We need a buoyancy block for an underwater robot, two per robot, 60,000 a year. Each must displace at least 0.16 L and never take up water, down to 3 m.

Datum is the middle of the block's underside, which rests on level ribs. Two upright pegs, 32 mm apart along the robot and centred on the datum, rise 18 mm above the ribs. They taper from 4.2 to 3.8 mm in diameter.

The free space reaches 39 mm forward and backward to screw tubes, 16 mm inward to the filter basket, 13 mm outward to the hull wall, and 137 mm up over the pegs. The basket is lifted past the block by hand, so the block must stay put without help. One shape has to serve both sides. The block's own lift, under 2 N, is the only steady load.

Lift has to come from a material that cannot flood, so the block is stiff closed-cell foam, expanded in a shut mould with its skin left on.

It measures 74 x 23 mm at the foot and 120 mm high, and narrows by 1 degree a side so that it leaves the mould. The mean section of about 1,490 mm² x 120 mm gives 0.178 L, above the 0.16 L asked. At the foot 1.5 mm stays free toward the hull wall and 4.5 mm toward the basket. Upright corners have a 5 mm radius at the foot, and the top edge is rounded by 2 mm.

Two blind holes, 3.6 mm wide at the mouth and 21 mm deep, take the 18 mm pegs. They are 0.6 to 0.8 mm narrower than the pegs, so the foam grips and holds against a lift of less than 2 N with no other fastening. The block is symmetrical, so one mould serves both sides.

CAD program (CadQuery, mm):

```python
"""Side float. It stands beside the basket on two pegs."""

import cadquery as cq

SIDE_FLOAT = (74, 23, 120)
SIDE_PEGS = (-58, -26)

outline = cq.Sketch().rect(SIDE_FLOAT[0], SIDE_FLOAT[1]).vertices().fillet(5)
block = (
    cq.Workplane("XY")
    .placeSketch(outline)
    .extrude(SIDE_FLOAT[2], taper=1)
    .faces(">Z")
    .edges()
    .fillet(2)
)

pegs = (
    cq.Workplane("XY")
    .pushPoints([(x - sum(SIDE_PEGS) / 2, 0) for x in SIDE_PEGS])
    .circle(3.6 / 2)
    .extrude(21, taper=1)
)

result = block.cut(pegs)
```
